Between the two jaws of a gripper lies an opening that shows the moving wedge. This part closes it against chips, and keeps the wedge from dropping out while the piston is being fitted. Datum: centre of the opening, heights from the floor of the seat.

- Seat in the aluminium housing: 55.4 mm square, corner radius 6.2, 1.3 deep.
- Four M3 threads on a 42 mm square.
- Behind it: jaws and wedge pass 0.3 mm beyond the seat's floor, inside the gripper.
- In front: fingers may bridge the part, on a plane 2.3 mm from the seat's floor. Nothing may reach that plane, screw heads included.
- Load: the weight of the wedge, under 1 kg, and knocks from chips.
- Coolant and oil on the outside.
- 1,000 a year.

There is 2.3 mm between the seat and the fingers, so a flat 2 mm sheet fits and stays 0.3 mm behind them. Stainless 304 stands the coolant without a coating that chips could scratch off.

The blank is laser-cut, 55 mm square with 6 mm corners, which leaves 0.2 mm all round in the seat. A flat sheet needs no forming tool.

The screws have to end flush, so the four holes are countersunk to 6.8 mm for M3 heads. The holes themselves are 4 mm, which gives the countersink a straight land of 0.6 mm below it. Drilling and countersinking are done in a jig to keep the 42 mm square.

The part in FreeCAD (millimetres):

```python
"""Cover sheet. The origin lies in the middle of the outer face, which looks at the fingers; Z points into the gripper, and the seat's floor is at Z = 2."""

import FreeCAD as App
import Part
from FreeCAD import Vector

M3_SINK = 6.8  # countersink for ISO 10642 M3
SHEET = 55
SHEET_R = 6
SHEET_SCREWS = 42
SHEET_T = 2
SHEET_HOLE_D = 4
SIDES = (1, -1)
UP = Vector(0, 0, 1)
SHEET_HOLES = [(sx * SHEET_SCREWS / 2, sy * SHEET_SCREWS / 2) for sx in SIDES for sy in SIDES]


def hole(at, along, d, depth, lead_in):
    """Makes the cutter of a hole from its mouth, with a 45 degree lead-in, and a flat floor."""
    bore = Part.makeCylinder(d / 2, depth, at, along)
    sink = Part.makeCone(d / 2 + lead_in, d / 2, lead_in, at, along)
    return bore.fuse(sink)


sheet = Part.makeBox(SHEET, SHEET, SHEET_T, Vector(-SHEET / 2, -SHEET / 2, 0))
corners = [e for e in sheet.Edges if e.BoundBox.ZLength > SHEET_T / 2]
sheet = sheet.makeFillet(SHEET_R, corners)
for x, y in SHEET_HOLES:
    sheet = sheet.cut(hole(Vector(x, y, 0), UP, SHEET_HOLE_D, SHEET_T, (M3_SINK - SHEET_HOLE_D) / 2))

result = sheet.removeSplitter()
Part.show(result)
```
